A door closes the battery bay of a surveying instrument and keeps the pack pressed on its contacts. With x outward from the standing axis, y backward and z up from the tripod face, its opening runs from y -51 to 53.5 and z 115 to 272, in a cover that bulges to about x 91. The door swings down by 99 degrees on 2 mm pins at x 84.2, z 122.6, held in lugs 3.4 mm wide at y -24 and 18. At the top a latch plate lies between x 76.5 and 79.5; at y -20, z 263 it has a window 5.4 mm high that leads into a 2.8 mm slot, and it must catch the door there. The pack's outer face is at x 85, and a foam pad, 20 x 12 x 2.4, must be squeezed to 1.6 on it at y 10, z 234. Opened several times a day outdoors; 1,500 a year.

The door follows the cover's bulge, so it is moulded, in PC-ABS 2.3 mm thick. Its face lies 0.6 mm below the cover's, with a 0.3 mm seam, and its lower edge is cut back to z 116.6 near the hinge.

Two forks of 1.4 mm cheeks straddle the lugs with 0.3 mm each side, and turn on the pins in 2.2 mm holes. Cheeks of 2.8 mm would be thicker than the 2.3 mm wall that they stand on, and leave sink marks in the face outside; at 1.4 mm, 60% of the wall, these hardly show. The catch is a screw in a 4.6 mm boss that ends 0.5 mm above the latch plate; a steel head wears less than a moulded hook, and it can be replaced.

A flat at x 86.6 seats the foam pad and sets its 1.6 mm. Two ribs stop 0.3 mm short of the pack and back it if the instrument is knocked. Three short grooves outside form an arrow that shows which way the door opens.

The model, in FreeCAD:

```python
"""Battery door."""

import math
import FreeCAD as App
import Part
from FreeCAD import Vector

DRAFT = 1
SEAM = 0.3
PILOT = {2.2: 1.7, 2.9: 2.3}  # for thread-forming screws
SIDE = App.Rotation(Vector(1, 1, 1), 120)  # u along y, v along z, height along x
FRONT = App.Rotation(Vector(1, 0, 0), 90)  # u along x, v along z, height along -y
Z = Vector(0, 0, 1)


def tan(angle):
    return math.tan(math.radians(angle))


def box_corners(u0, u1, v0, v1, radius=0):
    return [(u0, v0, radius), (u1, v0, radius), (u1, v1, radius), (u0, v1, radius)]


def slot_corners(start, end, width):
    """Corners of a round-ended slot."""
    a, b = Vector(*start), Vector(*end)
    along = (b - a).normalize() * (width / 2)
    across = Vector(-along.y, along.x, 0)
    return [(p.x, p.y, width / 2) for p in (a - along - across, b + along - across, b + along + across, a - along + across)]


def outline(corners, plane, height=0, inset=0):
    """A wire through corners (u, v, radius) that run anticlockwise, moved inward by inset."""
    points, turns = [Vector(u, v, 0) for u, v, _ in corners], []
    for k, corner in enumerate(points):
        come = (corner - points[k - 1]).normalize()
        go = (points[(k + 1) % len(points)] - corner).normalize()
        bend = math.atan2(come.cross(go).z, come.dot(go))
        inward = Z.cross(come + go).normalize()
        point = corner + inward * (inset / math.cos(bend / 2))
        radius = corners[k][2] and max(corners[k][2] - math.copysign(1, bend) * inset, 0.3)
        reach = radius * abs(math.tan(bend / 2))
        crown = point + inward * math.copysign(radius / math.cos(bend / 2) - radius, bend)
        turns.append((point - come * reach, crown if radius else None, point + go * reach))

    def place(point):
        return plane.multVec(point + Z * height)

    edges = []
    for k, ((start, crown, end), following) in enumerate(zip(turns, turns[1:] + turns[:1])):
        if crown is not None:
            edges.append(Part.Arc(place(start), place(crown), place(end)).toShape())
        if (following[0] - end).Length > 1e-6:
            assert (following[0] - end).dot(points[(k + 1) % len(points)] - points[k]) > 0, f"the radii at {corners[k]} overlap"
            edges.append(Part.LineSegment(place(end), place(following[0])).toShape())
    return Part.Wire(edges)


def slab(corners, plane, start, end, inset=0):
    """Extrudes an outline between two heights."""
    return Part.Face(outline(corners, plane, start, inset)).extrude(plane.multVec(Z * (end - start)))


def drafted(corners, plane, start, end, angle=DRAFT, inset=0):
    """Extrudes an outline that narrows by angle from start to end."""
    narrowed = inset + abs(end - start) * tan(angle)
    return Part.makeLoft([outline(corners, plane, start, inset), outline(corners, plane, end, narrowed)], True, True)


def rounds(d, start, end, spot, angle):
    """A round boss along x that narrows by angle from start to end."""
    length = abs(end - start)
    return Part.makeCone(d / 2, d / 2 - length * tan(angle), length, Vector(start, *spot), Vector(end - start, 0, 0))


COVER_X = 91
PANEL_X = 88.5
COVER_CROWN = [(84.5, 40), (88, 70), (90.5, 96), (COVER_X, 108), (89.8, 126), (PANEL_X + 0.8, 150), (PANEL_X + 0.8, 195), (PANEL_X + 0.8, 240), (89.8, 262),
               (COVER_X, 280), (90.6, 298), (88.5, 335), (85.3, 385)]


def crown_body(depth=0):
    """All that lies deeper than depth under the right cover's outer face."""
    points = [Vector(x - depth, 0, z) for x, z in COVER_CROWN]
    crown = Part.BSplineCurve()
    crown.interpolate(points)
    back = Part.makePolygon([points[-1], Vector(40, 0, COVER_CROWN[-1][1]), Vector(40, 0, COVER_CROWN[0][1]), points[0]])
    face = Part.Face(Part.Wire([crown.toShape()] + back.Edges))
    return face.extrude(Vector(0, -120, 0)).fuse(face.extrude(Vector(0, 120, 0))).removeSplitter()


DOOR_OPENING = [(-51, 115.2, 7), (53.5, 115.2, 8), (46.2, 200, 400), (42, 269.5, 10), (0, 271.7, 300), (-43.2, 271.3, 0.8), (-50, 172, 1200)]
DOOR_FRAME = [(u, v, 2.5) for u, v, _ in DOOR_OPENING[:2]] + DOOR_OPENING[2:]  # tighter corners, for the door's swing
PANEL_DEPTH = 0.6
PANEL_LINES = [[(-62, 142, 0), (-10, 137, 300), (33, 138.5, 6), (24, 200, 250), (20.5, 243, 7), (-10, 246, 300), (-62, 246, 0)],
               [(-62, 160.5, 0), (-20, 157, 200), (14, 157.5, 6), (10, 200, 200), (7, 226, 6), (-20, 228, 300), (-62, 228, 0)]]
TRAY_X = 76.5


def skin_cut(shape, corners, depth):
    """Takes the outer face down by depth, within an outline."""
    return shape.cut(slab(corners, SIDE, 80, 95).cut(crown_body(depth)))


def panel_lines(shape):
    opening = slab(DOOR_OPENING, SIDE, 79, 96, 1.6)
    body = crown_body(PANEL_DEPTH + 0.5)
    for line in PANEL_LINES:
        ring = slab(line, SIDE, 80, 95).cut(slab(line, SIDE, 79, 96, 1))
        shape = shape.cut(ring.common(opening).cut(body))
    return shape


BATTERY_X, DOOR_T = (61, 85), 2.3
HINGE, HINGE_PIN = (84.2, 122.6), 2
TRAY_LUGS = (-24, 18)
CHEEK_T = 1.4  # 60% of the door's wall, against sink marks outside
FORK_GAP = 2 + CHEEK_T / 2  # from a lug's middle to a cheek's, which leaves 0.3 between them
DOOR_LUGS = [y + way * FORK_GAP for y in TRAY_LUGS for way in (-1, 1)]
CATCH_AT = (-20, 263)
LATCH_T = 3
BATTERY_PAD, PAD_GAP = (20, 12, 2.4), 1.6  # the foam pad's size, and the gap between door and pack that it is squeezed to
DOOR_PAD_AT = (10, 234)


def key_corners(at, size, grow=0):
    (u, v), (width, height, radius) = at, size
    return box_corners(u - width / 2 - grow, u + width / 2 + grow, v - height / 2 - grow, v + height / 2 + grow, radius + grow)


door = [(u, max(v, HINGE[1] - 6 - SEAM), r) for u, v, r in DOOR_FRAME]
piece = slab(door, SIDE, 80, 95, SEAM)
piece = piece.common(crown_body(PANEL_DEPTH))
piece = piece.cut(crown_body(PANEL_DEPTH + DOOR_T))
piece = panel_lines(piece)
for half, z in ((10, 263.5), (6, 260.5), (2.5, 257.5)):  # the mark that points down, the way the door opens
    piece = skin_cut(piece, slot_corners((-half, z), (half, z), 1.2), PANEL_DEPTH + 0.4)
x, z = HINGE
for y in DOOR_LUGS:
    cheek = drafted(box_corners(y - CHEEK_T / 2, y + CHEEK_T / 2, z - 3.2, z + 3.2), SIDE, 88, x - 3.2, 0.7)
    rounded = slab([(x - 3, z - 3, 2.9), (92, z - 3.4, 0), (92, z + 3.4, 0), (x - 3, z + 3, 2.9)], FRONT, -y - 3, -y + 3)
    piece = piece.fuse(cheek.common(rounded))
for y in (-22, 16):  # ribs that back the battery
    piece = piece.fuse(drafted(box_corners(y - 0.7, y + 0.7, 160, 222), SIDE, 87.2, BATTERY_X[1] + SEAM))
piece = piece.cut(slab(key_corners(DOOR_PAD_AT, (*BATTERY_PAD[:2], 0), 0.5), SIDE, 84, BATTERY_X[1] + PAD_GAP))
piece = piece.fuse(rounds(4.6, 88, TRAY_X + LATCH_T + 0.5, CATCH_AT, 0.6))
piece = piece.cut(rounds(PILOT[2.2] + 0.1, 78, 86.5, CATCH_AT, 0.5))
piece = piece.cut(Part.makeCylinder((HINGE_PIN + 0.2) / 2, 80, Vector(x, -40, z), Vector(0, 1, 0)))

result = piece.removeSplitter()
Part.show(result)
```
